Technicians must see at a glance where to pull a blade server's lever, and feel it with a fingertip. This piece marks that spot.

It sits in a recess in the back of a zinc handle 4.2 mm high. Take the middle of the recess's flat floor as datum. The floor is 25 mm long. One flank opens outwards by 3 mm over 4 mm of depth, the other by 4 mm over 5.5 mm. Two bores, 2.0 mm across and 5 mm deep, enter the floor 8.5 mm either side of the datum, at mid-height.

With the lever shut, the server's front face is 5.5 mm from the recess's floor, and a fingertip should find some room there. A finger pulls with up to 50 N, which presses the piece into its recess. Indoor air to 35 °C; 20,000 a year.

Pulling presses the grip against the handle, so its fixing only has to keep it from falling out. Two 1.9 mm pegs, 4 mm long, are glued into the 2.0 mm bores. The spare 1 mm of bore takes surplus glue.

It is moulded in green PC-ABS V0, coloured right through, so wear doesn't remove the mark. The parting plane runs through the pegs' axes, and no slide is needed.

The body fills the recess's height of 4.2 mm and follows its flanks. It is 3.3 mm thick at the ends, which leaves 2.2 mm to the server's face. A shallow arc, 1.3 mm deep, hollows its back, so the fingertip has 3.5 mm in the middle and feels where to pull. The plastic there is still 2 mm thick.

CAD program (CadQuery, mm):

```python
"""Lever grip.

The datum, the middle of the recess's floor, lies at (22.5, -8.5, 2.3);
+Y points to the server's face, and Z runs along the handle's height.
"""

import cadquery as cq

HANDLE_Z = 0.2
HANDLE_T = 4.2
GRIP_PEGS, GRIP_PEG_D, GRIP_Y, GRIP_Z = (14, 31), 2, -8.5, HANDLE_Z + HANDLE_T / 2

grip = (
    cq.Workplane("XY", origin=(0, 0, HANDLE_Z))
    .moveTo(7.6, -5.2)
    .lineTo(10.05, GRIP_Y)
    .lineTo(34.95, GRIP_Y)
    .lineTo(37.3, -5.2)
    .lineTo(35, -5.2)
    .threePointArc((22.5, -5.2 - 1.3), (10, -5.2))
    .close()
    .extrude(HANDLE_T)
)

pegs = (
    cq.Workplane("XZ", origin=(0, GRIP_Y, 0))
    .pushPoints([(p, GRIP_Z) for p in GRIP_PEGS])
    .circle((GRIP_PEG_D - 0.1) / 2)
    .extrude(4)
)

result = grip.union(pegs)
```
